- Upright side plate of a robot's hinged front frame, one each side: 1,200 a year. Datum: floor below the axle, x forward, z up.
- Stands on a base plate at z 28.35, from x −70 to 396. The base has slots for its tabs, 30.4 × 9.93, at x −20, 170 and 330. A castor plate lies on it at z 85 near the front.
- Wheel reducer at (0, 80): four M8 on 120 × 72, two 6 mm dowels at (±60, 65). Its 82 mm square rear part passes inward, with three cables (12, 11 and 5 mm) above it. The wheel puts 2.2 kN on it, 70 mm outboard.
- Rear frame hinges at (75, 156), ±3°, on a 20 mm pin in a lined bush, 23 outside. Rubber pads limit the swing: faces at z 88 and 138, 54 long, centred on x −150.
- Lift pivot: fixed 20 mm pin at (83, 92), 2.5 kN.
- A 60 mm square motor is withdrawn sideways at (263.5, 72.6).
- A motor controller mounts at (165, 82), holes 111 × 60, and a cable socket at (345, 50), holes 46 apart.

One plate holds the wheel, the hinge and the lift pivot, so their spacing comes from one part. It is 9.53 mm S355, laser cut, then drilled and tapped. Hinge and pivot holes are reamed in line with the opposite side after welding, because welding would move them.

The wheel's 2.2 kN at 70 mm is 154 N m. Over screws 72 mm apart that is about 1.1 kN on each lower M8, which the plate's own threads take.

The reducer's window is 83 wide but 108 high, and the extra height lets the cables through. A 64 mm square opening passes the lift motor, with 2 mm all round.

At the back the plate runs out into a tail between the pads. Its edges slope by 3°, so that each lies flat on its pad at the end of the swing instead of digging in with a corner.

The hinge and pivot holes are chamfered on both faces and nothing is handed, so the same piece serves left and right.

The model, in FreeCAD:

```python
"""Front web, drawn flat: x is forward, y is the height above the floor, and z runs through the plate's thickness."""

import math
import FreeCAD as App
import Part
from FreeCAD import Vector

AXLE_Z = 80
BASE_Z = 22
BASE_T = 6.35
PLATE_STEEL = 9.53
FLOOR = BASE_Z + BASE_T
FRONT_BASE_X = -70
WEB_END = 396
TAB = 30
PIN_D = 20
BUSH_D = 23
LEAD, BUSH_LEAD = 0.5, 1.2  # chamfers at the mouths of seats; the larger one clears the radius under a bush's flange
FRONT_WEB_TABS = (-20, 170, 330)
WEB_TOP, WEB_STEP = 138, (365, 105)  # the front web runs on over the lift motor's window, and comes down through the bridge
HINGE, HINGE_EAR, ROCK = (75, 156), 26, 3  # ahead of the axle, so that the rear frame holds the nose down; the wheels keep their grip at the foot and the crest of a 3 degree ramp
WEB_CREST = 184
ROCKER_PAD_Z = (88, 138)
TAIL_END = -173
TAIL_ROOT = -105
CASTOR_H = 85
BRIDGE = [(306, 232), (392, 232), (420, 150)]  # half the outline of the plate that the front castors hang from
WHEEL_FLANGE = (120, 72)
WHEEL_DOWELS = (120, 30)
MOTOR_WINDOW = (83, 108)
REDUCER_PIN_HOLES = (6.02, 6.2)  # one dowel locates the reducer, the other clocks it
MOTOR_400 = dict(flange=60, spigot=50, circle=70, shaft=14, shaft_l=30, length=135, screw=5, box=0, collar=17, clamp=(4, 10))  # trade sizes of a 60 mm servo motor
PIVOT_X = 83
PIVOT_Z = 92
CRANK_AT = (225, 145)
LIFT_MODULE = 2
LIFT_TEETH = 60
LIFT_PINION = 22
MESH_ANGLE = -62
MOTOR_PASS = (MOTOR_400["flange"] + 4, MOTOR_400["flange"] + 4, 9)  # the lift motor comes out through the web
SERVO_DRIVE_AT = (165, 82)
SERVO_DRIVE_HOLES = (111, 60)
SHELL_SOCKET = (345, 50, (26, 34, 18), 46)
SOCKET_AT = {1: SHELL_SOCKET[:2], -1: (-275, 114)}
SIDES = (1, -1)


def polar(radius, angle):
    return radius * math.cos(math.radians(angle)), radius * math.sin(math.radians(angle))


def mouths(shape, d):
    """The round edges of this diameter."""
    return [e for e in shape.Edges if isinstance(e.Curve, Part.Circle) and abs(e.Curve.Radius - d / 2) < 0.001]


def grid(pitch_x, pitch_y, x=0, y=0):
    return [(x + i * pitch_x / 2, y + j * pitch_y / 2) for i in SIDES for j in SIDES]


def tabs(spots, height):
    """Tabs that stand in the slots of the next plate, and end short of its far face for the plug weld."""
    reach = height - 0.5
    return [Part.makeBox(TAB, 2 * reach, PLATE_STEEL, Vector(x - TAB / 2, y - reach, 0)) for x, y in spots]


def tail_edge(k, x):
    """A point on the lower (0) or upper (1) edge of the front web's tail; that edge lies flat on its pad at the end of the chassis's travel."""
    rock = math.radians(ROCK)
    return x, HINGE[1] + (ROCKER_PAD_Z[k] - HINGE[1]) / math.cos(rock) - SIDES[k] * (x - HINGE[0]) * math.tan(rock)


def socket_screws(end):
    x, z = SOCKET_AT[end]
    return [(x + s * SHELL_SOCKET[3] / 2, z) for s in SIDES]


REDUCER_PINS = [(s * WHEEL_DOWELS[0] / 2, -WHEEL_DOWELS[1] / 2) for s in SIDES]


def shifted(at, radius, angle):
    return at[0] + polar(radius, angle)[0], at[1] + polar(radius, angle)[1]


LIFT_DRIVE_AT = shifted(CRANK_AT, LIFT_MODULE * (LIFT_TEETH + LIFT_PINION) / 2, MESH_ANGLE)


def upright(shape):
    """The edges that run through the plate's thickness."""
    return [e for e in shape.Edges if abs(e.CenterOfMass.z - PLATE_STEEL / 2) < 0.001]


def window(at, length, width, radius):
    """A cutter with rounded corners, centred on this point."""
    box = Part.makeBox(length, width, PLATE_STEEL, Vector(at[0] - length / 2, at[1] - width / 2, 0))
    return box.makeFillet(radius, upright(box))


def hole(at, radius):
    return Part.makeCylinder(radius, PLATE_STEEL + 2, Vector(at[0], at[1], -1))


points = [(FRONT_BASE_X, FLOOR), (WEB_END, FLOOR), (WEB_END, CASTOR_H), (WEB_STEP[0], CASTOR_H), WEB_STEP, (BRIDGE[0][0], WEB_TOP), (HINGE[0] + 3 * HINGE_EAR, WEB_TOP),
          (HINGE[0] + HINGE_EAR, WEB_CREST), (-MOTOR_WINDOW[0] / 2, WEB_CREST), tail_edge(1, TAIL_ROOT), tail_edge(1, TAIL_END), tail_edge(0, TAIL_END), tail_edge(0, FRONT_BASE_X)]
outline = Part.makePolygon([Vector(x, y, 0) for x, y in points + points[:1]])
web = Part.Face(outline).extrude(Vector(0, 0, PLATE_STEEL))
web = web.makeFillet(16, [e for e in upright(web) if e.CenterOfMass.y > CASTOR_H + 1 and e.CenterOfMass.x > TAIL_END + 1])
web = web.multiFuse(tabs([(x, FLOOR) for x in FRONT_WEB_TABS], BASE_T)).removeSplitter()
web = web.cut(window((0, AXLE_Z + (MOTOR_WINDOW[1] - MOTOR_WINDOW[0]) / 2), *MOTOR_WINDOW, 5))
web = web.cut(window(LIFT_DRIVE_AT, *MOTOR_PASS))

web = web.cut(hole(HINGE, BUSH_D / 2))
web = web.cut(hole((PIVOT_X, PIVOT_Z), PIN_D / 2))
web = web.makeChamfer(BUSH_LEAD, mouths(web, BUSH_D))
web = web.makeChamfer(LEAD, mouths(web, PIN_D))

holes = [hole(at, 4) for at in grid(*WHEEL_FLANGE, 0, AXLE_Z)]  # M8
for (x, z), d in zip(REDUCER_PINS, REDUCER_PIN_HOLES):
    holes.append(hole((x, AXLE_Z + z), d / 2))
holes += [hole(at, 2.5) for at in grid(*SERVO_DRIVE_HOLES, *SERVO_DRIVE_AT) + socket_screws(1)]  # M5
web = web.cut(holes)

result = web
Part.show(result)
```
